The left wall of a shallow stationery drawer hangs on a 400 mm ball slide and carries half of a 20 kg load. Measure from the front lower corner of its outer face. The slide's screws are 37, 197 and 357 mm back and 36 mm up. A lock catch, which reaches 95.5 mm up and passes on a 200 N pull, has 3.5 mm screws 76.5, 166.5, 256.5 and 346.5 mm back and 88 mm up, going 9 mm deep. From the drawer's front come a connector bolt 72 mm up, its fitting centred 34 mm back, and a 6 mm dowel 40 mm up, both 6 mm inside the outer face. The 6 mm bottom has its underside 8 mm up and its edge 7 mm inside the outer face. An 18 mm rear board is centred 385 mm back. Width inside the drawer is scarce. Yearly: 12,000.

Width is scarce, yet the wall must hold a cam, so its thickness is the main choice. At 12 mm, MDF takes a 9.5 mm high cam in a bore 9.7 mm deep and keeps 2.3 mm of board behind it. That skin and the 2 mm left on each side of the 8 mm bolt hole are the wall's weak spots.

The wall is 400 mm long, to match the slide, and 100 mm high, which backs the whole catch. Cam, slide, catch and rear screws all open on the outer face, so the drawer is smooth inside. Only the groove for the bottom is cut from within: 6.5 mm wide and 5.5 mm deep, under half the thickness, with 0.5 mm of play at the bottom's edge.

Pilot holes for slide and catch are 9.5 mm deep, so no screw point comes through. Two countersunk 4.5 mm holes, 34 and 66 mm up, take the screws into the rear board with their heads flush, as the slide covers the lower one. The board is sawn, routed and edge-bored.

CAD program (FreeCAD, mm):

```python
"""Box left side."""

import FreeCAD as App
import Part
from FreeCAD import Vector

BOARD = 18
GRID = 32
CAM_D = 15
CAM_SET = 34
CAM_BORE = CAM_D + 0.3  # the router's scatter is added, so that every cam turns
WALL_CAM_H, CAM_PLAY = 9.5, 0.2  # for boards of 12
BOLT_BORE = 8
EDGE_DEPTH = 20
WALL_DOWEL_D = 6
SMALL_PILOT = 2.5
PILOT, CLEAR, HEAD = 2.8, 4.5, 8  # wood screw 4
SLIDE_HOLES = (37, 197, 357)
WALL = 12
WALL_L = 400
BOX_H = 100
GROOVE_Z = 8
GROOVE_W = 6.5
GROOVE_DEPTH = 5.5
WALL_BACK_INSET, WALL_SCREW_IN, WALL_PILOT_DEPTH = 6, 34, 9.5
BOX_CAM_Z = (72,)
BOX_SLIDE_Z = 36
WALL_BACK_Y = WALL_L - WALL_BACK_INSET - BOARD / 2
BAR_Y = 56
PIN_D = 7
NOSE_H = 15
TRACK_W = 9
CATCH_OVER_SLIDE = 40
CATCH_PLAY = 2
CATCH_SCREWS = (15, 105, 195, 285)
CATCH_Y, CATCH_SCREW_Z = BAR_Y + PIN_D / 2 + CATCH_PLAY, (TRACK_W + NOSE_H) / 2


def wall_screws(height):
    return WALL_SCREW_IN, height - WALL_SCREW_IN


def front_hole(x, z, diameter, depth):
    return Part.makeCylinder(diameter / 2, depth, Vector(x, 0, z), Vector(0, 1, 0))


def face_hole(y, z, diameter, depth):
    return Part.makeCylinder(diameter / 2, depth, Vector(0, y, z), Vector(1, 0, 0))


middle = WALL / 2
catch_z = BOX_SLIDE_Z + CATCH_OVER_SLIDE + CATCH_SCREW_Z

groove = Part.makeBox(
    2 * GROOVE_DEPTH, WALL_L, GROOVE_W, Vector(WALL - GROOVE_DEPTH, 0, GROOVE_Z)
)

side = Part.makeBox(WALL, WALL_L, BOX_H).cut(groove)

# The bolt's hole in the edge, and the cam's bore that meets it from the face
for z in BOX_CAM_Z:
    side = side.cut(front_hole(middle, z, BOLT_BORE, CAM_SET))
    side = side.cut(face_hole(CAM_SET, z, CAM_BORE, WALL_CAM_H + CAM_PLAY))

# Dowels
for z in BOX_CAM_Z:
    side = side.cut(front_hole(middle, z - GRID, WALL_DOWEL_D, EDGE_DEPTH))

# Screws into the back
for z in wall_screws(BOX_H):
    side = side.cut(face_hole(WALL_BACK_Y, z, CLEAR, WALL))
    countersink = Part.makeCone(
        HEAD / 2, 0, HEAD / 2, Vector(0, WALL_BACK_Y, z), Vector(1, 0, 0)
    )
    side = side.cut(countersink)

# Pilots for the slide and the catch
for y in SLIDE_HOLES:
    side = side.cut(face_hole(y, BOX_SLIDE_Z, PILOT, WALL_PILOT_DEPTH))
for y in CATCH_SCREWS:
    side = side.cut(face_hole(CATCH_Y + y, catch_z, SMALL_PILOT, WALL_PILOT_DEPTH))

result = side
Part.show(result)
```
